This is the fixed outer skin on one side of a robot's control cabinet. It frames a large removable panel. A separate column carries the robot, so the skin bears only the panel, about 11 kg.

Positions are x from the robot's axis, rearwards, and height above the floor, in mm:
- Deck top at 130. Outer face 232 from the cabinet's middle plane.
- Top plate: underside at 1,040, top at 1,060, ending at x = 273, front corners rounded R22.
- A sloping desk falls from (273, 1,060) to (733, 870), then turns down with an outside radius of 22.
- The flat front sheets have their face at x = -305 and end 210 from the middle plane.
- Equipment from x = -200 to 630 and 190 to 740 high must be reached through the panel. The panel also holds a 120 square fan at (292, 861) and surrounds a 92 square switch recess at (412, 833).
- A rim is welded behind the opening and needs 15 mm of lap.
- Indoors, visible, 300 a year.

Nothing here carries the robot, so 2 mm DC01 sheet is enough. Laser cutting gives the outline and the opening in one go, without a tool.

The front corner is rolled from the same sheet, to 22 mm outside, so that it continues the top plate's rounded corner. The weld to the front sheets then lies on a flat face, where it can be dressed, and not on the corner itself. As drawn, the sheet ends where the bend ends, so the rolls or the press brake have nothing to hold there and the last millimetres would stay flat. The blank must be cut 20 mm wider along this edge, and the strip trimmed off after bending, at 210 from the middle plane. The upper edge stops at 1,040 mm under the top plate and steps up to 1,060 where the desk begins.

I size the opening for the equipment, the fan and the switch: x from -222 to 668 and 166 to 987 high, with its top edge falling parallel to the desk. That leaves 36 mm of sheet at the bottom, 53 under the top plate and 65 at the rear, all more than the 15 mm the rim needs. The opening's corners have a 3 mm radius.

CAD program (CadQuery, mm):

```python
"""Near side frame. x runs rearwards from the robot's axis and y is the height above the floor.
The outer face lies on z = 0, 232 from the cabinet's middle plane; the sheet and its rolled corner reach towards -z, into the cabinet."""

import math
import cadquery as cq

MOUNT_Z = 1060  # floor to the arm's mounting face
DECK_Z = 130
FRONT_X = -305
REAR_X = 733
CORNER_R = 22
SHEET = 2
SLOPE_X, SLOPE_DROP, REAR_R = 273, 190, 20
TOP_T = 20
WINDOW_X = (-222, 668)
WINDOW_Z = (166, 987)
SLOPE = math.degrees(math.atan2(SLOPE_DROP, REAR_X - SLOPE_X))

EAVES = MOUNT_Z - TOP_T


def window():
    """The opening in a side frame."""
    (x0, x1), (z0, z1) = WINDOW_X, WINDOW_Z
    knee = SLOPE_X + 3
    return (
        cq.Workplane("XY")
        .polyline([(x0, z0), (x1, z0), (x1, z1 - (x1 - knee) * math.tan(math.radians(SLOPE))), (knee, z1), (x0, z1)])
        .close()
        .extrude(-SHEET)
        .edges("|Z")
        .fillet(3)
    )


def rolled_corner():
    """The quarter bend along the front edge of the sheet."""
    x0 = FRONT_X + CORNER_R
    inner = CORNER_R - SHEET
    s = math.sqrt(0.5)
    return (
        cq.Workplane("XZ", origin=(0, EAVES, 0))
        .moveTo(x0, 0)
        .threePointArc((x0 - CORNER_R * s, -CORNER_R + CORNER_R * s), (FRONT_X, -CORNER_R))
        .lineTo(FRONT_X + SHEET, -CORNER_R)
        .threePointArc((x0 - inner * s, -CORNER_R + inner * s), (x0, -SHEET))
        .close()
        .extrude(EAVES - DECK_Z)
    )


x0 = FRONT_X + CORNER_R
frame = (
    cq.Workplane("XY")
    .polyline([(x0, DECK_Z), (REAR_X, DECK_Z), (REAR_X, MOUNT_Z - SLOPE_DROP), (SLOPE_X, MOUNT_Z), (SLOPE_X, EAVES), (x0, EAVES)])
    .close()
    .extrude(-SHEET)
    .edges("|Z")
    .edges(">X")
    .edges(">Y")
    .fillet(REAR_R + SHEET)
    .cut(window())
    .union(rolled_corner())
)

result = frame
```
